A robot's upper arm needs a soft rear half-shell for 150 N contacts. Measure z up the arm from the shoulder axis, y along that axis, x forward. The elbow axis is at z = 790. A front half meets it at x = 0. The casting's round ends are 244 and 206 across, with its inner face at y = −128 and its outer face near −254. From the inner face a slightly tapered round seat rises at each end: 241 across at its foot and up to y = −84 at the shoulder, 203 across and up to y = −109 at the elbow. Neighbouring covers pass at y = −76 beside the shoulder and −103 beside the elbow. M5 cover threads face outward at x = −39 (z 131, 398, 668; y −246, −260, −238) and inward at x = −13, y = −125 (z 165, 250, 417). Cable sleeves of 40 mm enter the outer face near z = 10 and 780, and a cable holder 122 x 26 stands there at z = −29. It works indoors; 400 are wanted each year, in green.

The shell wraps a long casting and must come off sideways past cables. Foam moulded with its own green skin does this in one piece, drawn toward the rear.

The wall is 16 mm. Its inner face lies at y = −80 by the shoulder and curves to −107 by the elbow, so it passes both neighbours with 4 mm to spare. The outer face is slightly crowned. Openings of 246 and 208 fit round the casting's two seats with about 3 mm of gap.

Both cable windows are 66 wide and split at the seam, so each half closes round a laid sleeve. A brow stands at each window's edge toward the middle of the arm. The lower brow is cut free by a 4 mm slit in each half and can bend as the cover goes on. Half a slot clears the cable holder.

Three screws hold the outer face and three the inner, so neither edge can lift. Each bears on a steel washer moulded into the foam.

The part in FreeCAD (millimetres):

```python
"""Rear arm cover."""

import math

import FreeCAD as App
import Part
from FreeCAD import Vector

UPPER_ARM = 790
FAR = 1000  # past every piece

SEAM = 0.5
PAD_W = 26
PAD_HOLE = 12
COVER_SCREW = dict(shoulder=(7, 6))  # DIN 923 M5x6: the shoulder seats on the metal, the head on the insert
INSERT = dict(bore=8.4, d=20, t=1.5)  # a steel washer, moulded into the foam under each screw
ARM_PAD = dict(wall=16, low_r=145, top_r=138, waist_r=1750, crown_r=2100, crown_y=-296, crown_z=370, inner=[(-80, 150), (-107, 420)], edge_r=28, inner_r=20,
               window_w=66, slit=(4, 108), windows=[(-44, 62), (750, 815)], slot=(126, 30), brows=[[(-270, 108), (-279, 108), (-291, 62), (-264, 62)], [(-262, 690), (-271, 690), (-272, 750), (-252, 750)]])
TEE = dict(z=-29)
ARM_BODY = dict(low_r=122, top_r=103, parting=-165, inner=-128)

# Place and outward direction of each thread under this cover
ARM_COVER_THREADS = [(Vector(-39, y, z), Vector(0, -1, 0)) for y, z in ((-246, 131), (-260, 398), (-238, 668))]
ARM_COVER_THREADS += [(Vector(-13, ARM_BODY["inner"] + 3, z), Vector(0, 1, 0)) for z in (165, 250, 417)]


def slab(x, y, z):
    return Part.makeBox(x[1] - x[0], y[1] - y[0], z[1] - z[0], Vector(x[0], y[0], z[0]))


def oblong(size, spot, depth, r=0):
    """A rectangle in x and z, run from the parting toward -y."""
    (w, h), (x, z) = size, spot
    parting = ARM_BODY["parting"]
    block = slab((x - w / 2, x + w / 2), (parting - depth, parting), (z - h / 2, z + h / 2))
    if r:
        block = block.makeFillet(r, [e for e in block.Edges if e.BoundBox.YLength > 1])
    return block


def bone_outline(low_r, top_r, waist_r):
    """The upper arm from the side: two round ends and a hollow waist that runs into both."""
    a, b = low_r + waist_r, top_r + waist_r
    v = (a * a - b * b + UPPER_ARM**2) / (2 * UPPER_ARM)
    centre, top = Vector(math.sqrt(a * a - v * v), 0, v), Vector(0, 0, UPPER_ARM)
    p = centre * (low_r / a)
    q = top + (centre - top) * (top_r / b)
    waist = centre - Vector(waist_r, 0, 0)

    def other(point):
        return Vector(-point.x, 0, point.z)

    arcs = [
        Part.Arc(other(p), Vector(0, 0, -low_r), p),
        Part.Arc(p, waist, q),
        Part.Arc(q, Vector(0, 0, UPPER_ARM + top_r), other(q)),
        Part.Arc(other(q), other(waist), other(p)),
    ]
    return Part.Face(Part.Wire([arc.toShape() for arc in arcs]))


def arm_crown(inset):
    """The ball whose surface is the upper arm's outer face."""
    s = ARM_PAD
    return Part.makeSphere(s["crown_r"] - inset, Vector(0, s["crown_y"] + s["crown_r"], s["crown_z"]))


def arm_skin(inset=0):
    s = ARM_PAD
    (y0, z0), (y1, z1) = [(y - inset, z) for y, z in s["inner"]]
    outline = bone_outline(s["low_r"] - inset, s["top_r"] - inset, s["waist_r"] + inset)
    skin = outline.extrude(Vector(0, -FAR / 2, 0)).common(arm_crown(inset))

    start, end = Vector(-FAR, y0, z0), Vector(-FAR, y1, z1)
    curve = Part.BSplineCurve()
    curve.interpolate(Points=[start, end], InitialTangent=Vector(0, 0, 1), FinalTangent=Vector(0, 0, 1))
    corners = [end, Vector(-FAR, y1, FAR), Vector(-FAR, 1, FAR), Vector(-FAR, 1, -FAR), Vector(-FAR, y0, -FAR), start]
    back = Part.Face(Part.Wire([curve.toShape()] + Part.makePolygon(corners).Edges))
    skin = skin.cut(back.extrude(Vector(2 * FAR, 0, 0))).removeSplitter().Solids[0]

    crown = min(skin.Faces, key=lambda f: f.CenterOfMass.y)
    skin = skin.makeFillet(s["edge_r"] - inset, crown.OuterWire.Edges)
    if not inset:
        inner = [e for e in skin.Edges if e.CenterOfMass.y > y1 - 1 and e.BoundBox.ZLength > 1]
        skin = skin.makeFillet(s["inner_r"], inner)
    return skin


def arm_openings():
    s = ARM_PAD
    inner = ARM_BODY["inner"]
    openings = []
    for z, r in ((0, ARM_BODY["low_r"]), (UPPER_ARM, ARM_BODY["top_r"])):
        openings.append(Part.makeCylinder(r + 1, s["inner"][0][0] + 1 - inner, Vector(0, inner, z), Vector(0, 1, 0)))
    for z0, z1 in s["windows"]:
        openings.append(oblong((s["window_w"], z1 - z0), (0, (z0 + z1) / 2), s["low_r"], 4))
    slit_w, slit_h = s["slit"]
    for edge in (1, -1):  # the lower brow is a flap
        openings.append(oblong((slit_w, slit_h / 2), (edge * (s["window_w"] / 2 + 1), 0.75 * slit_h), ARM_BODY["parting"] - s["crown_y"]))
    openings.append(oblong(s["slot"], (0, TEE["z"] + 1), s["low_r"], s["slot"][1] / 2 - 1))
    return openings


def arm_brows():
    half = ARM_PAD["window_w"] / 2 + 2
    brows = []
    for points in ARM_PAD["brows"]:
        corners = [Vector(-half, y, z) for y, z in points]
        brows.append(Part.Face(Part.makePolygon(corners + corners[:1])).extrude(Vector(2 * half, 0, 0)))
    return brows


def screw_boss(place, up):
    """A post over a thread, run along the pull into the wall."""
    y = sorted((place.y, place.y + up.y * FAR / 2))
    return slab((place.x - PAD_W / 2 - FAR / 2, place.x + PAD_W / 2), y, (place.z - PAD_W / 2, place.z + PAD_W / 2))


def moulding():
    """A cover without its holes."""
    room = arm_skin(ARM_PAD["wall"])
    for place, up in ARM_COVER_THREADS:
        room = room.cut(screw_boss(place, up))
    shell = arm_skin().cut(room)
    shell = shell.multiFuse(arm_brows()).removeSplitter()
    for opening in arm_openings():
        shell = shell.cut(opening)
    region = slab((-2 * FAR, -SEAM), (-FAR, 2 * FAR), (-FAR, 2 * FAR))
    return shell.common(region).removeSplitter()


def screw_well(place, up):
    """The hole in the pad over a thread, the room of its insert, and the well in which the head sinks."""
    seat = COVER_SCREW["shoulder"][1]
    return [
        Part.makeCylinder(INSERT["bore"] / 2, seat + 1, place - up, up),
        Part.makeCylinder(INSERT["d"] / 2, INSERT["t"], place + up * (seat - INSERT["t"]), up),
        Part.makeCylinder(PAD_HOLE / 2, FAR / 2 - seat, place + up * seat, up),
    ]


part = moulding()
for place, up in ARM_COVER_THREADS:
    for piece in screw_well(place, up):
        part = part.cut(piece)

result = part.removeSplitter()
Part.show(result)
```
